This is the stiff base of an upholstered armrest on a therapy chair.

- The finished pad is 316 mm long, 152 mm wide at one end and 136 mm at the other, with 34 mm corner radii, measured over its covering.
- The covering is 1 mm vinyl cloth, drawn over foam and turned under the base, where it is stapled. It must not lift the base off its support.
- Support: a flat steel plate 86 × 156 mm, centred under the pad, with two 6.6 mm holes on the long centre line, 65 mm either side of the middle. M6 screws come up through them, and the pad must be removable many times.
- A person may lean on either end with 500 N.
- 100 a year.

Staples and glue both hold in plywood, and a router cuts the outline without tooling. The board is 12 mm thick and 1 mm smaller all round than the pad, which leaves room for the cloth.

Underneath, a rebate 18 mm wide and 1 mm deep runs round the rim. The turned-under cloth lies in it, flush with the middle. The steel plate doesn't need this: beside it the cloth ends at least 70 − 18 = 52 mm from the long centre line, and the plate ends at 43 mm, so the board would sit flat without the rebate too. The rebate only keeps the underside even, and can be left out to save a cut.

Two 8 mm holes pass right through at ±65 mm. They take flanged M6 inserts, screwed in from the foam side, so that the screws pull the flanges onto the wood instead of pulling the inserts out.

The board overhangs the plate by 157 − 78 = 79 mm. With 500 N on the end, that is 39.5 N m over a section about 140 mm wide: 39,500 / 3,360 mm³ = 12 MPa.

The part in build123d (millimetres):

```python
"""Armrest board."""

from build123d import *

ARMREST = (152, 136, 316, 34, 34, 40, 18)
BOARD_T, VINYL, WRAP, INSERT_PILOT = 12, 1, 18, 8
ARMREST_SCREW_PITCH = 130
ARMREST_SCREWS = [(0, s * ARMREST_SCREW_PITCH / 2) for s in (-1, 1)]


def pad_outline(pad, inset=0):
    front, rear, length, front_r, rear_r = pad[:5]
    with BuildSketch() as outline:
        Polygon((-front / 2, -length / 2), (front / 2, -length / 2), (rear / 2, length / 2), (-rear / 2, length / 2), align=None)
        fillet(outline.vertices().group_by(Axis.Y)[0], front_r)
        fillet(outline.vertices().group_by(Axis.Y)[-1], rear_r)
        if inset:
            offset(amount=-inset, mode=Mode.REPLACE)
    return outline.sketch


pad = ARMREST
screws = ARMREST_SCREWS

with BuildPart() as board:
    extrude(Pos(0, 0, VINYL) * pad_outline(pad, VINYL), BOARD_T - VINYL)
    extrude(pad_outline(pad, WRAP + 1), VINYL)  # the vinyl lies in the rebate round this
    with Locations(*screws):
        Hole(INSERT_PILOT / 2)

result = board.part
```
